The forks of a reach truck are pushed forward by swinging arms. The two inner arms hang from pivots on the lifting carriage. Design the ear that holds one such pivot.

- Datum: the pivot axis, level and across the truck, and the centre plane (y 0).
- The carriage's steel beam has its front face 50.8 mm behind the axis, from 164 mm below it to 156 mm above.
- The arm is 25.4 mm thick, with its inner face at y 108.4. It swings through 44 degrees. Leave 5 mm beside it for a thrust washer.
- The pin is 40 mm thick and enters from the middle of the truck. Its 76 mm flange is held by two M6 screws, 29 mm above and below the axis.
- Hoses and cables fill the space inside y 55.
- At full reach the arm pulls 23 kN forward and 10 kN down.
- 300 a year.

The pin sticks out of one side of the ear, so the arm's pull also bends the ear sideways. The arm's middle lies 30.4 mm from the ear's, and 23 kN there makes 0.70 kN m. That decides the thickness.

I cut the ear from 25.4 mm S355 plate. Round the pivot it has a 45 mm radius, enough to back the whole 76 mm flange. Level with the axis the sides are already 100 mm apart, so across the bore and both screw holes 48 mm of the width remains. The pull gives 19 MPa there and the sideways bending 135, together about 154 MPa against a yield near 345.

From the round end the sides spread to 150 mm at the beam, so the weld is long where the ear joins. The 40 mm bore is finished by boring, because the pin must sit square to the arm, and the screw holes are tapped through.

The model, in CadQuery:

```python
"""Pivot ear, the left one, so its y is negative. The pivot axis lies at x 255.8, z 1023.6; x runs to the rear, z up."""

import math
import cadquery as cq

PLATE_25 = 25.4
LEAD_IN = 0.8
THRUST_GAP = 5
PIVOT_D = 40
MAST_Y = 381
MAST_REAR = 370
RAIL_DEPTH = 152.4
RAIL_FLANGE = 50.8
STAGE_GAP = 4.2
STAGE_STEP = 19
INNER_X = MAST_REAR - RAIL_DEPTH / 2 - 2 * STAGE_STEP
CARRIAGE_Y = MAST_Y - 3 * (RAIL_FLANGE + STAGE_GAP)
TRACK_DEPTH = 101.6
TRACK_FLANGE = 47.6
CARRIAGE_BACK = INNER_X + TRACK_DEPTH / 2
ARM_L = 900
ARM_END_R = 45
ARM_FOOT_Z = 125
FOLDED = 50
ARM_LEAN = math.degrees(math.asin(FOLDED / ARM_L))
ARM_TOP_Z = ARM_FOOT_Z + ARM_L * math.cos(math.radians(ARM_LEAN))
OUTER_ARM_Y = CARRIAGE_Y - TRACK_FLANGE - STAGE_GAP  # outside faces
INNER_ARM_Y = OUTER_ARM_Y - PLATE_25 - THRUST_GAP
SHAFT_LUG_Y = INNER_ARM_Y - PLATE_25 - THRUST_GAP
FLANGE_SCREW_R = 29

# The sloping sides run from the back corners, tangent to the round end
back = CARRIAGE_BACK - INNER_X
turn = math.atan2(75, back) + math.acos(ARM_END_R / math.hypot(back, 75))
tangent_x, tangent_z = ARM_END_R * math.cos(turn), ARM_END_R * math.sin(turn)

ear = (
    cq.Workplane("XZ", origin=(INNER_X, PLATE_25 - SHAFT_LUG_Y, ARM_TOP_Z))
    .moveTo(back, -75)
    .lineTo(back, 75)
    .lineTo(tangent_x, tangent_z)
    .threePointArc((-ARM_END_R, 0), (tangent_x, -tangent_z))
    .close()
    .extrude(PLATE_25)
)

# Pivot seat of H7 with a lead-in on the left face
ear = (
    ear.faces("<Y")
    .workplane(origin=(INNER_X, -SHAFT_LUG_Y, ARM_TOP_Z))
    .hole(PIVOT_D)
    .faces("<Y")
    .edges(cq.selectors.RadiusNthSelector(0))
    .chamfer(LEAD_IN)
)

# Flange screws
ear = (
    ear.faces("<Y")
    .workplane(origin=(INNER_X, -SHAFT_LUG_Y, ARM_TOP_Z))
    .pushPoints([(0, -FLANGE_SCREW_R), (0, FLANGE_SCREW_R)])
    .hole(6)
)

result = ear
```
